- Ties the top of a robot's removable rear skirt panel to its mast, so that the panel can't gape or rattle.
- Datum: the mast's flat rear face, on its centre line. The mast is a 40 mm square tube with a 4 mm wall and two M4 threads, 16 mm apart, 944 mm above the floor.
- Behind it: the inside of a formed ABS frame that belongs to the panel. It curves round the mast, about 27 mm from the face in the middle, and meets the plane of that face about 75 mm out on each side. It also slopes with height.
- That frame has an open window in the middle, 66 mm wide at this height. Tools come in through it from behind.
- Load: 50 N on the panel, inward or outward. The panel comes off often.
- 300 a year.

One side is flat and the other follows a surface curved both ways. At 300 a year a mould doesn't pay, so I print it in PA12 powder, which gives the curve for nothing and is tough enough to be screwed up again and again.

It is a bar 10 mm high that fills the space between the mast's face and the frame, about 150 mm from tip to tip. The outer parts are bonded to the frame on both sides of its window.

In the middle a recess 34 mm wide opens to the rear. It leaves 12.5 mm of nylon behind the mast, with two 4.5 mm holes 16 mm apart. The 7 mm screw heads sit 5.5 mm clear of the recess's sides, where a key reaches them through the window. M4 × 16 screws then use 3.5 mm of the tube's 4 mm wall.

The part in CadQuery (millimetres):

```python
"""Skirt stay. Bonded across the panel's frame; two screws, reached through the frame's window, draw it, and the panel's top with it, against the mast.

The origin is on the floor, on the robot's upright axis; y points to the rear and z up. The mast's rear face lies at y = 45, and the screws at z = 944."""

import math
import cadquery as cq

LEFT = 1
RIGHT = -1
REAR = 1
SIDES = (LEFT, RIGHT)
CLEAR = {3: 3.4, 4: 4.5, 5: 5.5, 6: 6.6}
BOND = 0.15
SKIRT_WALL = 3.9
FRAME_WALL = 2.9
SKIRT = [(-15, 253, 253, 253, 2, 2), (60, 260, 260, 260, 2, 2), (160, 260, 260, 260, 2, 2), (300, 255, 258, 254, 2, 2), (500, 231, 237, 229, 2, 2),
         (700, 184, 191, 179, 2, 2), (840, 139, 141, 127, 2, 2), (920, 111, 109, 91, 2, 2), (980, 96, 91, 68, 2, 2), (1030, 93, 81, 64, 2, 2), (1120, 91, 70, 62, 2, 2)]
FRAME_BOX = (36, 795, 982)
SKIRT_STAY_Z = 944
SKIRT_STAY = (10, 12.5, 34)
STAY_SCREWS = 16
SHOULDER = (188, 26, 1244)
SPINE = 30
SOCKET = 40
SOCKET_WALL = 4
SOCKET_Y = SHOULDER[1] - (SOCKET - 2 * SOCKET_WALL - SPINE) / 2  # the middle of the mast's tube


def sin(degrees):
    return math.sin(math.radians(degrees))


def cos(degrees):
    return math.cos(math.radians(degrees))


def ease(t):
    t = min(max(t, 0), 1)
    return t * t * (3 - 2 * t)


def faired(rows, step):
    """Rows at even steps, on curves that pass through the given ones and never overshoot them."""
    spans = [math.hypot(b[0] - a[0], max(abs(v - u) for u, v in zip(a[1:5], b[1:5]))) for a, b in zip(rows, rows[1:])]
    rates = [[(v - u) / h for u, v in zip(a, b)] for a, b, h in zip(rows, rows[1:], spans)]
    slopes = [rates[0], *([2 * p * q / (p + q) if p * q > 0 else 0 for p, q in zip(a, b)] for a, b in zip(rates, rates[1:])), rates[-1]]
    count, out = round(sum(spans) / step), []
    for i in range(count + 1):
        s, k = i * sum(spans) / count, 0
        while k < len(spans) - 1 and s > spans[k]:
            s, k = s - spans[k], k + 1
        t, h = s / spans[k], spans[k]
        out.append([a + (b - a) * ease(t) + h * t * (1 - t) * (p * (1 - t) - q * t) for a, b, p, q in zip(rows[k], rows[k + 1], slopes[k], slopes[k + 1])])
    return out


def oval(angle, fullness):
    size = (abs(cos(angle)) ** fullness + abs(sin(angle)) ** fullness) ** (-1 / fullness)
    return cos(angle) * size, sin(angle) * size


def upright_rings(rows, low, high, step, count, side):
    """Level sections between two heights. Each starts opposite the side that is kept."""
    rings = []
    for height, half, front, back, full_front, full_back in faired(rows, step):
        if low <= height <= high:
            rings.append([])
            for angle in (360 * k / count - 90 * side for k in range(count)):
                u, v = oval(angle, full_back if sin(angle) > 0 else full_front)
                rings[-1].append(cq.Vector(half * u, (back if v > 0 else front) * v, height))
    return rings


def hull(rings, inset):
    """A smooth solid through the rings, with its whole skin set in by inset."""
    wires, count = [], len(rings[0])
    for i, ring in enumerate(rings):
        below, above = rings[max(i - 1, 0)], rings[min(i + 1, len(rings) - 1)]
        spots = [p - (ring[(k + 1) % count] - ring[k - 1]).cross(above[k] - below[k]).normalized() * inset for k, p in enumerate(ring)]
        if i in (0, len(rings) - 1):
            middle = sum(spots, cq.Vector()) * (1 / count)
            normal = (ring[count // 3] - ring[0]).cross(ring[count // 2] - ring[0]).normalized()
            spots = [p - normal * (p - middle).dot(normal) for p in spots]
        wires.append(cq.Wire.assembleEdges([cq.Edge.makeSpline(spots[1:], parameters=list(range(count - 1))), cq.Edge.makeLine(spots[-1], spots[1])]))
    return cq.Solid.makeLoft(wires)


def hip_body(inset):
    return hull(upright_rings(SKIRT, FRAME_BOX[1] - 50, FRAME_BOX[2] + 50, 24, 24, REAR), inset)


high, thick, recess = SKIRT_STAY
mast_rear = SOCKET_Y + SOCKET / 2

slab = cq.Workplane("XY", origin=(0, mast_rear, SKIRT_STAY_Z)).box(600, 300, high, centered=(True, False, True))
pocket = (
    cq.Workplane("XY", origin=(0, mast_rear + thick, SKIRT_STAY_Z))
    .box(recess, recess, 2 * high, centered=(True, False, True))
    .edges("|Z")
    .fillet(3)
)
stay_screws = (
    cq.Workplane("XZ", origin=(0, mast_rear, SKIRT_STAY_Z))
    .pushPoints([(side * STAY_SCREWS / 2, 0) for side in SIDES])
    .circle(CLEAR[4] / 2)
    .extrude(thick + 1, both=True)
)

result = (
    cq.Workplane(obj=hip_body(SKIRT_WALL + FRAME_WALL + 2 * BOND))
    .intersect(slab)
    .cut(pocket)
    .cut(stay_screws)
)
```
